- Lower cross member of a wheeled operator station, one at the front and one at the rear. It joins two legs and carries one edge of the cabinet's floor. 200 a year.
- The legs are 90 mm square steel tubes with 3 mm walls, 800 mm apart between their faces.
- The floor is a 1.5 mm steel sheet whose underside lies 205 mm above the ground.
- The rail's outer face must be flush with the legs, as front plates and the back panel lie against them.
- Keep at least 150 mm free above the ground.
- Load: half of 100 kg stored on the floor, so 500 N spread along the rail, plus jolts when the station is rolled.

Between two flat leg faces a straight-sawn tube is enough: 40 x 40 x 3 in S235, 800 long, with square ends and no holes. It is welded to the legs, and its 3 mm wall matches theirs, so both sides take the same weld heat. On the outer side the rail meets the legs' rounded corners, so the weld fills that groove and is ground flush for the plates. The inner side and the underside get fillets. The top stays unwelded, as the floor's edge comes within 2 mm of the legs.

Strength doesn't decide the section. Taken as simply supported, 500 N over 0.8 m gives 50 N m, and 50,000 / 4,900 mm³ is 10 MPa. The sag is about 0.16 mm. The 40 mm height gives the leg joints a good length of weld against jolts from the wheels, and the flat top gives the thin floor sheet a broad seat.

With its top at 205 mm, the rail's underside is 165 mm above the ground. The same piece serves front and rear.

The model, in CadQuery:

```python
"""Long rail. X runs along it and Z up; the origin is in its middle, 185 above the ground."""

import cadquery as cq

RAIL = 40
LEG = 90
LEG_X = 445
LENGTH = 2 * LEG_X - LEG
WALL = 3
RADIUS = WALL + 1

bore = (
    cq.Workplane("XY")
    .box(LENGTH, RAIL - 2 * WALL, RAIL - 2 * WALL)
    .edges("|X")
    .fillet(RADIUS - WALL)
)

result = (
    cq.Workplane("XY")
    .box(LENGTH, RAIL, RAIL)
    .edges("|X")
    .fillet(RADIUS)
    .cut(bore)
)
```
